Turned by thumb and finger, this screw sets how deep 96 pipette tips dip into a plate, and it has to keep its setting without a tool while the head lands on it all day. It works in a post with an M5 thread 31.5 mm long, open at both ends, whose mouth is chamfered to 6.4 mm. Its landing face must be adjustable from 4 to 30 mm above the post's top. The head's foot, a flat of 6 x 8 mm centred 1 mm and 2.5 mm off the axis, comes down on it with up to 100 N. Labware stands 8 mm from the axis. It is wiped with ethanol; 900 a year.

A lock nut would need two hands, so the screw brings its own friction. A cross hole 28 mm below the head takes a polyurethane cord pellet, 1.8 mm thick and 6 mm long. It stands 0.5 mm proud at each end, and the post's thread squeezes it. The hole is 1.7 mm at the middle, to grip the pellet, and 2.4 mm for the outer 2 mm on each side, so the rubber has room to bulge.

The threaded stem is 31 mm long. At the highest setting 5 mm of it is still in the post and the pellet sits 2 mm below the mouth, so the screw remains locked over all 26 mm.

The head is 10 mm across and 4 mm high: enough to turn and to catch the off-centre foot, and 3 mm clear of the labware. I turn it from 303 stainless, which cuts well and stands ethanol, and blacken it. The pellet's drag is to be tested.

The model, in FreeCAD:

```python
"""Height screw."""

import FreeCAD as App
import Part
from FreeCAD import Vector
import math

POST_HEAD = 4
POST_TRAVEL = 26
PELLET_Z = -POST_TRAVEL - 2
PELLET_HOLE = 1.7
PELLET_ROOM = (2.4, 2)
PITCH = {3: 0.5, 4: 0.7, 5: 0.8, 6: 1, 7: 0.5, 8: 1.25, 12: 1.5}
SIDES = (-1, 1)


def stud(d, length):
    """Corners of a threaded stud under z = 0, with its chamfer and relief."""
    root, relief = d / 2 - 0.7 * PITCH[d], 1.5 if d < 8 else 2
    return [(0, -length), (root, -length), (d / 2, d / 2 - root - length), (d / 2, -relief), (root, -relief), (root, 0)]


# half section, with the head's top corner rounded by 1
corners = [(4, POST_HEAD), (0, POST_HEAD)] + stud(5, POST_TRAVEL + 5) + [(4.5, 0), (5, 0.5), (5, POST_HEAD - 1)]
points = [Vector(r, 0, z) for r, z in corners]
middle = Vector(4 + math.sqrt(0.5), 0, POST_HEAD - 1 + math.sqrt(0.5))
rounding = Part.Arc(points[-1], middle, points[0]).toShape()
profile = Part.Face(Part.Wire(Part.makePolygon(points).Edges + [rounding]))
part = profile.revolve(Vector(0, 0, 0), Vector(0, 0, 1), 360)

# cross hole, with a pellet room at each end
part = part.cut(Part.makeCylinder(PELLET_HOLE / 2, 10, Vector(-5, 0, PELLET_Z), Vector(1, 0, 0)))
d, depth = PELLET_ROOM
for s in SIDES:
    part = part.cut(Part.makeCylinder(d / 2, 5, Vector(s * (2.5 - depth), 0, PELLET_Z), Vector(s, 0, 0)))

result = part
Part.show(result)
```
